A patrol robot drives each front wheel by a short axle that also passes torque to a chain. Distances run outward from the robot's middle.

- Gear unit: hollow bore 20 with a 6 mm keyway, from 22 to 86.
- Chain sprocket: bore 20, same keyway, from 94 to 116. The chain pulls with up to 2.2 kN at 98.
- Two 6204 bearings (bore 20, inner ring 28.6 outside), at 121 to 135 and 177 to 191, with a loose sleeve between. Their inner rings must sit tight.
- Wheel hub: bore 20, 6 mm keyway, from 191 to 231. A 5 mm washer and an M12 locknut, 14.4 high, hold it.
- Peak torque 72 N m. The 320 mm tyre, centred at 228, carries 385 N and is pushed sideways with 270 N at the ground.
- Gear unit and sprocket go on from the inner end, the rest from outside.
- Wet, salted roads.
- 300 a year.

The neighbours set a 20 mm shaft; the question is whether it is strong enough. The worst place is the hub's keyway, where the solid core is 16.5 mm. Wheel load and side push bend it with 385 × 32 mm + 270 × 160 mm = 55 N m, or 126 MPa, and the torque adds 82 MPa of shear. Together that is about 190 MPa. C45 yields above 300, so a single peak does no harm. But the axle turns, so its bending reverses at every turn, and fatigue decides. On the full section, the hub's keyway sees 55 N m / 785 mm³ = 70 MPa. When the chain takes all the torque, it bends the axle at the inner bearing with 2200 N × 30 mm = 66 N m, or 84 MPa. Keyway and press fit about double these, to 140 and 170 MPa. Turned C45 endures about 200, or 170 beside the hub's torque, so it needs no hardening. That holds only while the steel stays dry: salt water in the hub's keyway would bring it below the 140.

The axle is turned from bar and its keyways are milled. Between sprocket and bearing stands a 27 mm collar, 5 wide. It stops both, and stays inside the bearing ring's 28.6. The bearing seat is 20.012 for a light press; the seats of gear unit, sprocket and hub are 19.98, so these slide on. One keyway, 63 long, serves gear unit and sprocket together, and a 28 long one serves the hub. The inner end starts at 46, which leaves 40 mm inside the gear unit. Zinc covers everything but the seats. Gear unit, sprocket and hub must therefore go on with waterproof grease on seats and keyways, renewed whenever they come off.

The part in CadQuery (millimetres):

```python
"""Front axle."""

import cadquery as cq

SPROCKET_L = 22
SPROCKET_X = 94
AXLE_D, AXLE_PLAY, SEAT_FIT, AXLE_COLLAR, AXLE_THREAD, AXLE_THREAD_L, AXLE_STARTS = 20, 0.02, 0.012, 27, 12, 22, (46, 90)  # front and rear
KEY_W = 6
KEY_DEEP = 3.5
PRESS = 0.02  # keyways are P9
DRIVE_KEY = (81.5, 63)
HUB_KEY = 28
BEARING_W = 14
SPACER_L = 42
HUB_L = 33
HUB_PILOT = 7
RAIL_X = 125
PLATE_T = 4
PLATE_X = RAIL_X - PLATE_T  # the axle brackets' inner face, where the inner bearings start
HOUSING_L = 2 * BEARING_W + SPACER_L
FRONT_HUB_X = PLATE_X + HOUSING_L
COLLAR_X = SPROCKET_X + SPROCKET_L


def turned(points):
    """The solid that a half section of (r, z) points sweeps about z."""
    return cq.Workplane("XZ").polyline(points).close().revolve(360, (0, 0, 0), (0, 1, 0))


def axle_section(start, hub):
    """The axle's outline from its inner end out. The bearings' seat is 20 k6; gear unit, sprocket and hub slide on."""
    r, slide, collar, thread = (AXLE_D + SEAT_FIT) / 2, (AXLE_D - AXLE_PLAY) / 2, AXLE_COLLAR / 2, AXLE_THREAD / 2
    shoulder, relief = hub + HUB_L + HUB_PILOT - 1, thread - 1.2
    end = shoulder + AXLE_THREAD_L
    return [(slide - 1, start), (slide, start + 1), (slide, COLLAR_X), (collar, COLLAR_X), (collar, PLATE_X), (r, PLATE_X), (r, FRONT_HUB_X), (slide, FRONT_HUB_X + 0.5),
            (slide, shoulder - 1), (slide - 1, shoulder), (relief, shoulder), (relief, shoulder + 3.5), (thread, shoulder + 3.5), (thread, end - 1.2), (relief, end)]


def hub_key(hub):
    return hub + (HUB_L + HUB_PILOT) / 2 - 1, HUB_KEY


FRONT_AXLE = axle_section(AXLE_STARTS[0], FRONT_HUB_X)
FRONT_KEYS = [DRIVE_KEY, hub_key(FRONT_HUB_X)]
KEY_FLOOR = AXLE_D / 2 - KEY_DEEP


def axle(section, keys):
    shaft = turned([(0, section[0][1]), *section, (0, section[-1][1])])
    for middle, length in keys:
        keyway = (
            cq.Workplane("YZ", origin=(KEY_FLOOR, 0, middle))
            .slot2D(length, KEY_W - PRESS, 90)
            .extrude(KEY_W)
        )
        shaft = shaft.cut(keyway)
    return shaft


result = axle(FRONT_AXLE, FRONT_KEYS)
```
